Each of a wafer robot's three servo motors stands upright on the base plate and drives a belt under it. Design the bracket between them, the same for all three: 1200 a year.

Heights are from the base plate's top.

- Motor: face at 51 mm, pilot 22 mm across and 2 long, four M3 threads on a 32 mm circle.
- Its lengthened shaft ends in a bearing of 19 mm outside, from 6.5 to 12.5 mm. This bearing centres the motor and must float endways.
- Belt: 9 mm wide, centred at 20.5 mm, on a pulley with 22 mm flanges. At worst it runs to a pulley of 68.8 mm pitch diameter, 68.6 mm away.

The bracket must shift 2 mm either way to tension the belt, then hold against its pull: 0.36 N m at 8.6 mm radius, 42 N, on top of the tension. To change a belt, the motor lifts out with shaft, pulley and bearing. In its middle place, room is 53.6 mm across. The motor is earthed through the bracket.

Motor face and outboard bearing must share one axis, with a belt leaving between them. I turn a can in 6061-T6, 48 mm across and 51 high, and cut the motor's face and the bearing seat in one chucking. A can of 50 mm can't make its full shift everywhere: 25 mm of radius and 2 mm of shift need 27 mm, and the room gives 26.8 mm, so it fouls by 0.2 mm. At 48 mm it needs 26 mm, which leaves 0.8 mm.

A window of 38 x 32 mm, milled right through, lets the belt out. Its runs spread toward the large pulley and still pass the walls by about 2.7 mm. The 24 mm opening in the roof lets the 22 mm pulley flanges through, so the drive lifts out whole. It also leaves the motor's pilot free, and the bearing alone centres the motor before its screws are tightened. Off the base, a key reaches those screws through holes in the floor.

The bearing seat is 7.5 mm deep, which leaves 1 mm under the bearing for float.

Two M5 threads in the floor take bolts through slots in the base. In the can's back an M4 set screw, slanted at 45 degrees, presses on the base and keeps the belt from dragging the bracket in. It isn't anodised, for the earth.

The part in build123d (millimetres):

```python
"""Motor bracket."""

import math
from build123d import *

CLEAR = {2: 2.4, 2.5: 2.9, 3: 3.4, 4: 4.5, 5: 5.5, 6: 6.6, 8: 9}
BEARINGS = {"607": (7, 19, 6), "608": (8, 22, 7), "7000": (10, 26, 8), "71801": (12, 21, 5), "6806": (30, 42, 7), "6808": (40, 52, 7), "71813": (65, 85, 10),
            "9008": (90, 106, 8)}
BRACKET_D = 48  # its radius and 2 of shift must stay within 26.8
BRACKET_H = 51
BRACKET_FLOOR = 13
BRACKET_ROOF = 6
BRACKET_GAP = 38
BRACKET_BOLT = 17
BRACKET_CORNER, BRACKET_LIP_D, BRACKET_LIP_T = 3.5, 14, 5.5
LOCK_SLOPE, LOCK_X, LOCK_H, LOCK_L, LOCK_WELL_D = 45, -15, 1.1, 10, 5
MOTOR_PCD = 32
MOTOR_OPENING_D = 24
UP, DOWN = (0, 0, 1), (0, 0, -1)
ON = (Align.CENTER, Align.CENTER, Align.MIN)


def polar(r, angle):
    return r * math.cos(math.radians(angle)), r * math.sin(math.radians(angle))


def ring(pcd, count, start=0, centre=(0, 0)):
    """The points of a bolt circle."""
    return [(centre[0] + x, centre[1] + y) for x, y in (polar(pcd / 2, start + k * 360 / count) for k in range(count))]


CENTRE = (0, 0)


def bore(start, way, d, depth):
    add(Solid.make_cylinder(d / 2, depth, Plane(origin=start, z_dir=way)), mode=Mode.SUBTRACT)


def drill(points, z, d, depth, way=DOWN):
    add([Solid.make_cylinder(d / 2, depth, Plane(origin=(x, y, z), z_dir=way)) for x, y in points], mode=Mode.SUBTRACT)


MOTOR_SCREWS = ring(MOTOR_PCD, 4, 45)
BRACKET_BOLTS = [(0, -BRACKET_BOLT), (0, BRACKET_BOLT)]
LOCK_AXIS = Pos(LOCK_X, 0, LOCK_H) * Rot(0, LOCK_SLOPE - 90, 0)  # from the lock screw's tip toward its socket

with BuildPart() as can:
    Cylinder(BRACKET_D / 2, BRACKET_H, align=ON)
    with Locations((0, 0, (BRACKET_FLOOR + BRACKET_H - BRACKET_ROOF) / 2)):
        window = Box(BRACKET_D + 2, BRACKET_GAP, BRACKET_H - BRACKET_FLOOR - BRACKET_ROOF, mode=Mode.PRIVATE)
    add(window.fillet(BRACKET_CORNER, window.edges().filter_by(Axis.X)), mode=Mode.SUBTRACT)
    drill([CENTRE], BRACKET_H, MOTOR_OPENING_D, BRACKET_ROOF)
    drill(MOTOR_SCREWS, BRACKET_H, CLEAR[3], BRACKET_H)  # through the floor as well, for the hexagon key
    drill([CENTRE], BRACKET_FLOOR, BEARINGS["607"][1], BRACKET_FLOOR - BRACKET_LIP_T)
    chamfer(can.edges().filter_by(GeomType.CIRCLE).filter_by_position(Axis.Z, BRACKET_FLOOR, BRACKET_FLOOR).sort_by_distance((0, 0, BRACKET_FLOOR))[0], 0.5)
    drill([CENTRE], 0, BRACKET_LIP_D, BRACKET_FLOOR, UP)
    drill(BRACKET_BOLTS, 0, 5, 10, UP)
    lock = Plane(LOCK_AXIS)
    bore(lock.origin - lock.z_dir * 5, lock.z_dir, 4, 25)
    bore(lock.origin + lock.z_dir * LOCK_L, lock.z_dir, LOCK_WELL_D, LOCK_L)

result = can.part
```
